A pair of these holds the nose camera of a quadcopter, one on each side, and 4,000 are used a year. Each stands upright between two decks, 2 mm thick, whose inner faces are held 35 mm apart by standoffs screwed to both. Both decks have two round-ended slots, 6 x 2.1 mm, with centres 32.8 mm apart fore and aft. From the front slot's centre and the lower deck's inner face, the camera's M2 pivot screw is 6.7 mm back and 16.7 mm up. A second M2 screw sits 6.3 mm from the pivot, below it and 45 degrees to the rear when the camera is level, and swings to straight below at full tilt. The camera takes knocks in crashes, and the mount should not rattle or need screws in the decks.

The slots suit a flat plate with tabs, so I rout it from 2 mm carbon-epoxy sheet under the shop's phenolic laminate grade. Four tabs, 4.2 mm long and 1.95 mm high, stand in the slots and stay just inside the decks' outer faces.

Beside each tab a shoulder bears on the deck. The shoulders span 35.1 mm in a 35 mm gap, so each deck springs 0.05 mm and the plate cannot rattle. A standoff that is 0.1 mm too long would lose this grip. A cutter can't leave a sharp corner between tab and shoulder, so a relief of 0.9 mm radius is cut there.

The pivot hole is 2.1 mm. A 2.2 mm arc slot of 6.3 mm radius gives 45 degrees of tilt. Two windows and waisted front and rear edges save mass. Two short arcs lie further back.

The model, in build123d:

```python
"""Camera plate. Its outline is the same when turned half round: four tabs, each with a relief and a shoulder.

It is drawn flat, with the origin at its lower front corner, x toward the tail and y up.
The front slot's centre is at x = 2.1, the lower deck's inner face at y = 2.
"""

from build123d import *

PLATE = 2
STANDOFF_LENGTH = 35
CAMERA_LENGTH = 37
CAMERA_HEIGHT = STANDOFF_LENGTH + 2 * PLATE
CAMERA_NIP = 0.1  # the shoulders span this much more than the standoffs, so the decks spring and clamp the plate
SHOULDER_SPAN = STANDOFF_LENGTH + CAMERA_NIP
TAB, TAB_HEIGHT = 4.2, (CAMERA_HEIGHT - SHOULDER_SPAN) / 2
TAB_RELIEF = 0.9
SHOULDER, RECESS_START, RECESS_DEPTH = 7.6, 9.5, 1.7
CAMERA_WAIST = [(0, 29.7, 3), (5, 14.8, 5), (0, 9.2, 3)]
CAMERA_WINDOWS = [
    [(9.5, 28.9, 1.8), (15.7, 19.2, 2.6), (23.1, 25.6, 2.4), (21.5, 28.9, 2)],
    [(16.3, 10.5, 1.6), (27.4, 10.5, 1.4), (21.8, 18.2, 2.4)],
]
PIVOT, PIVOT_D = (8.8, 18.7), 2.1  # for the camera's M2 side screws
TILT_SLOT_W = 2.2
REAR_PIVOT = (28.7, 19.8)
TILT_SLOTS = [(PIVOT, 6.3, 270, 45), (REAR_PIVOT, 2.9, 90, 50), (REAR_PIVOT, 2.9, 270, 50)]  # centre, radius, start, sweep


def rounded(corners):
    """A polygon whose corners are rounded, each by its own radius."""
    with BuildSketch() as profile:
        Polygon(*[(x, y) for x, y, _ in corners], align=None)
        for x, y, radius in corners:
            if radius:
                fillet(profile.vertices().sort_by_distance((x, y, 0))[0], radius)
    return profile.sketch


corner = [(0, 0, 0), (TAB, 0, 0), (TAB, TAB_HEIGHT, 0), (SHOULDER, TAB_HEIGHT, 0), (RECESS_START, PLATE + RECESS_DEPTH, 2)]
half = CAMERA_WAIST + corner + [(CAMERA_LENGTH - x, y, radius) for x, y, radius in reversed(corner)]
outline = half + [(CAMERA_LENGTH - x, CAMERA_HEIGHT - y, radius) for x, y, radius in half]
with BuildPart() as plate:
    extrude(rounded(outline), PLATE)
    for window in CAMERA_WINDOWS:
        extrude(rounded(window), PLATE, mode=Mode.SUBTRACT)
    with BuildSketch():
        with Locations((CAMERA_LENGTH / 2, CAMERA_HEIGHT / 2)):
            with GridLocations(CAMERA_LENGTH - 2 * (TAB + TAB_RELIEF), SHOULDER_SPAN, 2, 2):
                Circle(TAB_RELIEF)
        for centre, radius, start, sweep in TILT_SLOTS:
            with BuildLine(mode=Mode.PRIVATE) as path:
                CenterArc(centre, radius, start, sweep)
            SlotArc(path.edge(), TILT_SLOT_W)
    extrude(amount=PLATE, mode=Mode.SUBTRACT)
    with Locations(PIVOT):
        Hole(PIVOT_D / 2)

result = plate.part
```
